Between the lower and upper body of a mobile robot runs a narrower waist. This piece is its long wall, used on both sides. Datum: mid length, and the wall's outer face.

- It stands on a steel deck; the upper body's floor rests on it 87 mm higher. The upper body weighs about 170 N.
- That floor is held by M4 screws from above at ±277 mm, 34 mm inboard. No one can reach a nut.
- An opening in the floor begins 49 mm inboard and must stay free.
- The end walls, of 2 mm steel, meet it at ±332 mm.
- Cooling air enters here: at least 1,500 mm² of openings, none wider than 6 mm.
- 200 a year.

The upper body needs something to rest on and something to be screwed to, and a bent flange gives both. The wall is 2 mm S235, laser cut and bent once, 664 mm long and 87 mm high. Steel lets it be welded to the deck and the end walls.

The flange turns 45 mm inward, which ends it 4 mm short of the opening. It has two 5.4 mm holes for M4 clinch nuts, 11 mm from its edge: they are pressed in before welding, so the screws need no hand behind them. The inner bend radius is 2 mm.

Air comes in through 86 holes of 5.5 mm, in two staggered fields. That is 86 × 23.8 = 2,040 mm². Rows in each other's gaps pack more holes into the low wall, and the middle stays whole.

The part in CadQuery (millimetres):

```python
"""Waist side. The origin is the robot's middle, on the floor: the wall's outer face lies at y = 277 and its foot at z = 232."""

import cadquery as cq

LOW_DECK_Z = 232
UPPER_Z = 319
BAND_T = 2
WAIST_Y = 277
WAIST_SEAM_X = 332
WAIST_FLANGE, WAIST_BEND_R = 45, 2
VENT_D, VENT_PITCH = 5.5, 22
WAIST_VENTS = (210, 250, 9, 3)  # middle x, first z, columns, rows
SHELL_SCREWS = [(x, y) for x in (-277, 277) for y in (-243, 243)]
CLINCH = {4: (5.4, 7.9, 2)}  # by thread: hole, body, height
SIDES = (-1, 1)


def vent_points(x0, z0, columns, rows):
    """Staggered rows: a grid, and a second one in its gaps."""
    return [(x0 + (i + half) * VENT_PITCH, z0 + (j + half) * VENT_PITCH) for half in (0, 0.5) for i in range(columns - (half > 0)) for j in range(rows - (half > 0))]


def waist_vents():
    x, z, columns, rows = WAIST_VENTS
    return [(end * x + dx, dz) for end in SIDES for dx, dz in vent_points(-(columns - 1) * VENT_PITCH / 2, z, columns, rows)]


def bent_edge(y, z, radius):
    """Where the bend starts on the wall and ends on the flange, for a corner at y, z."""
    return (y, z - radius), (y - radius, z)


outer_wall, outer_flange = bent_edge(WAIST_Y, UPPER_Z, WAIST_BEND_R + BAND_T)
inner_wall, inner_flange = bent_edge(WAIST_Y - BAND_T, UPPER_Z - BAND_T, WAIST_BEND_R)

side = (
    cq.Workplane("YZ")
    .moveTo(WAIST_Y, LOW_DECK_Z)
    .lineTo(*outer_wall)
    .tangentArcPoint(outer_flange, relative=False)
    .lineTo(WAIST_Y - WAIST_FLANGE, UPPER_Z)
    .lineTo(WAIST_Y - WAIST_FLANGE, UPPER_Z - BAND_T)
    .lineTo(*inner_flange)
    .tangentArcPoint(inner_wall, relative=False)
    .lineTo(WAIST_Y - BAND_T, LOW_DECK_Z)
    .close()
    .extrude(WAIST_SEAM_X, both=True)
)

vents = (
    cq.Workplane("XZ", origin=(0, WAIST_Y, 0))
    .pushPoints(waist_vents())
    .circle(VENT_D / 2)
    .extrude(BAND_T)
)
screw_holes = (
    cq.Workplane("XY", origin=(0, 0, UPPER_Z))
    .pushPoints([(x, y) for x, y in SHELL_SCREWS if y > 0])
    .circle(CLINCH[4][0] / 2)
    .extrude(-BAND_T)
)

result = side.cut(vents).cut(screw_holes)
```
